One hub carries a rinse chamber on its frame and lets the water in. It sits in an 80 mm hole in the chamber's 5 mm end wall. The datum is the wall's inner surface at that hole; the chamber's axis is nearly level.

- Frame: a plate, anywhere up to 50 mm behind the datum, with four M8 clearance holes on a 66 mm circle at 45° to the vertical, and a 26 mm hole centred 16 mm above the axis.
- Supply: a connector with a 13.7 mm weld end comes through that hole.
- Feed: a 12.7 mm tube stands square on the wetted side, on the same line as the connector. It can load its root with 17 N m.
- Flow: 5.5 to 8.5 L/min of water at 1.7 to 2.4 bar, set here.
- Moment on the frame joint: 60 N m.
- No thread may be wetted by the deionized water.

Yearly need: 120.

Mount, tube root and flow control all fit in one slug of 316L bar, turned from both sides and finished on a mill.

A 79.4 mm spigot locates in the wall, and an 86 mm collar, 17 mm thick, bears on its outside. A lip 6 mm wide stands 2.5 mm proud inside, so welds can run round both lip and collar and leave no open gap.

The M8 threads are blind and 12 mm deep. Their 16 mm core holes leave 6 mm of metal to the wetted face, or 4.8 at a drill's point. The upper two bolts see about 60 / (2 x 0.0467) = 640 N each.

Tube and connector stand in seats 1.5 mm deep, chamfered for weld. Between them runs a 3 mm hole. At a discharge coefficient of 0.8 it passes 6.3 L/min at 1.7 bar and 7.4 at 2.4; a flow test should confirm this.

The model, in build123d:

```python
"""Centre boss. The wetted face is z = 0, at the datum; the collar lies behind the end wall. z points to the frame, and -x is up."""

from types import SimpleNamespace
from build123d import *

SLIP = 0.2  # play on the diameter of a spigot in a drilled or milled hole
SHEET_PLAY = 0.6  # the same in rolled or spun sheet
EDGE = 0.4
DISH_T = 5  # the chamber's end wall
BOSS_HOLE = 80
BOSS_D = BOSS_HOLE - SHEET_PLAY
LIP_W, LIP_H, LIP_R, LIP_ROOT = 6, 2.5, 1.5, 0.5
TUBE_OFFSET = 16
COLLAR_D, COLLAR_T = 86, 17  # its back bolts to the machine's frame, where a 26 hole for the off-centre inlet keys it
BOSS_T = DISH_T + COLLAR_T
BOLTS, BOLT_CIRCLE, BOLT_START = 4, 66, 45  # at 45 degrees to the vertical
BOLT_D = 8
BOLT_DEPTH = 12
CORE_D = 6.8
CORE_DEPTH = 16
SEAT_DEPTH, WELD_PREP = 1.5, 1  # seats that stop the tube in front and the inlet connector behind
ORIFICE_D = 3  # meters the feed to 7.4 l/min of water at 2.41 bar
TUBE_D = 12.7
INLET = SimpleNamespace(  # 3/8 inch tube, thread 9/16-20 UN; 1/4 inch pipe end
    nut=17.5, nut_l=14.2, nut_lip=2.2, weld_d=13.7, weld_bore=9.2,
    socket=9.65, socket_l=9.4, bore=7.1, cone=11.7, thread=14.29, end_l=12,
    hex=15.9, hex_l=6, weld_l=14.5, weld_bore_l=14, ferrule=12.6, front=2.8, back=2.4)
DOWN = (Align.CENTER, Align.CENTER, Align.MAX)

with BuildPart() as boss:
    with BuildSketch(Plane.XZ) as section:
        Polygon((0, 0), (BOSS_D / 2 - LIP_W, 0), (BOSS_D / 2 - LIP_W, -LIP_H), (BOSS_D / 2, -LIP_H), (BOSS_D / 2, DISH_T),
                (COLLAR_D / 2, DISH_T), (COLLAR_D / 2, BOSS_T), (0, BOSS_T), align=None)
        fillet(section.vertices().group_by(Axis.X)[1].sort_by(Axis.Y)[-1], LIP_ROOT)
        fillet(section.vertices().group_by(Axis.Y)[0], LIP_R)
        chamfer(section.vertices().group_by(Axis.X)[-1], EDGE)
    revolve(axis=Axis.Z)
    for face, d in ((Pos(-TUBE_OFFSET, 0) * Rot(180, 0, 0), TUBE_D), (Pos(-TUBE_OFFSET, 0, BOSS_T), INLET.weld_d)):
        seat = (d + SLIP) / 2
        with Locations(face):
            Hole(seat, SEAT_DEPTH)
            Cone(seat, seat + WELD_PREP, WELD_PREP, align=DOWN, mode=Mode.SUBTRACT)
    with Locations((-TUBE_OFFSET, 0)):
        Hole(ORIFICE_D / 2)
    with Locations((0, 0, BOSS_T)), PolarLocations(BOLT_CIRCLE / 2, BOLTS, BOLT_START):
        CounterSinkHole(BOLT_D / 2, BOLT_D / 2 + EDGE, BOLT_DEPTH, counter_sink_angle=90)
        Hole(CORE_D / 2, CORE_DEPTH)

result = boss.part
```
